The floor of a 12 m³ feed mixer carries 5,000 kg of ration and is scraped all day by a turning auger; 40 a year. Take the auger's axis as datum, x across and y along. The walls' outside meets the floor on an ellipse, 1,240 mm from the axis in x and 1,284 in y. The auger's gearbox, 380 mm in diameter, rises through the middle; a 600 mm ring under the floor carries it and the auger, 1.3 t. Below run supports 100 mm wide: two at y = ±650, 1,560 mm long, and two between them at x = ±370. On the left a sliding door closes onto the floor with its 10 mm thickness centred on x = −1,277; its side posts reach x = −1,310 and y = ±423. At the rear a second sliding door, curved like the wall and 1,020 mm wide, closes onto the floor just outside the wall's line, out to y = 1,297. A door sensor 12 mm in diameter looks up at x = −1,277, y = −350, and needs no steel within 12 mm of its head.

One laser-cut S355 plate, 20 mm thick, does the job. The feed presses with 49 kN over 4.95 m², or 9.9 kPa. No support reaches the plate's edge, and at the left door no wall stiffens it either. There the plate overhangs its support by 895 mm, 852 of them under feed, and as a cantilever it bends to about 54 MPa, against a yield of 345. The rest of the thickness is there to be worn by scraped feed and to hold the gearbox's ring steady; worn to 10 mm, the plate would see 216 MPa.

The outline is an ellipse 25 mm larger than the wall all round, which leaves a ledge for the outside weld. At the rear the second door lands on that ledge, with 11 mm to spare. At each side it laps the wall by 60 mm, only 3 mm away from it, so there the wall is welded from inside only. On the left it grows a straight-sided sill to x = −1,315 and y = ±428. The door lands on it, and its posts stand on it with 5 mm to spare.

The middle hole is 384 mm, 2 mm clear of the gearbox all round. The sensor gets a 36 mm well, which keeps steel 12 mm away from its 12 mm head. All openings are cut in the same set-up as the outline, so door, sensor and gearbox keep their places.

The model, in build123d:

```python
"""Tub floor."""

import math
from functools import cache
from build123d import *

TUB_R = 1240
LEAN = 15
FLOOR_T = 20
FLOOR_LIP = 25
FLOOR_HOLE = 384
SIN, COS, TAN = (f(math.radians(LEAN)) for f in (math.sin, math.cos, math.tan))
DOOR_T = 10
SPARE_HALF = 415
SPARE_X = -1272
JAMB_T = 8
JAMB_X = -1310
SEAT_SENSOR = (SPARE_X - DOOR_T / 2, -350)
SENSOR_WELL = 36
CUT = Mode.SUBTRACT


def outline(*points):
    """A polygon in the open sketch; a third number rounds that corner."""
    with BuildSketch() as shape:
        Polygon(*[p[:2] for p in points], align=None)
        for x, y, radius in (p for p in points if len(p) == 3):
            fillet(shape.vertices().sort_by_distance((x, y))[0], radius)
    add(shape.sketch)


def holes(d, points):
    with Locations(*points):
        Circle(d / 2, mode=CUT)


@cache
def make_tub_floor():
    sill = SPARE_HALF + JAMB_T + 5
    with BuildPart() as part:
        with BuildSketch():
            Ellipse(TUB_R / COS + FLOOR_LIP, TUB_R + FLOOR_LIP, rotation=90)
            outline((-TUB_R / 2, -sill), (-TUB_R / 2, sill), (JAMB_X - 5, sill, 5), (JAMB_X - 5, -sill, 5))
            holes(SENSOR_WELL, [SEAT_SENSOR])
            holes(FLOOR_HOLE, [(0, 0)])
        extrude(amount=FLOOR_T)
    return part.part


result = make_tub_floor()
```
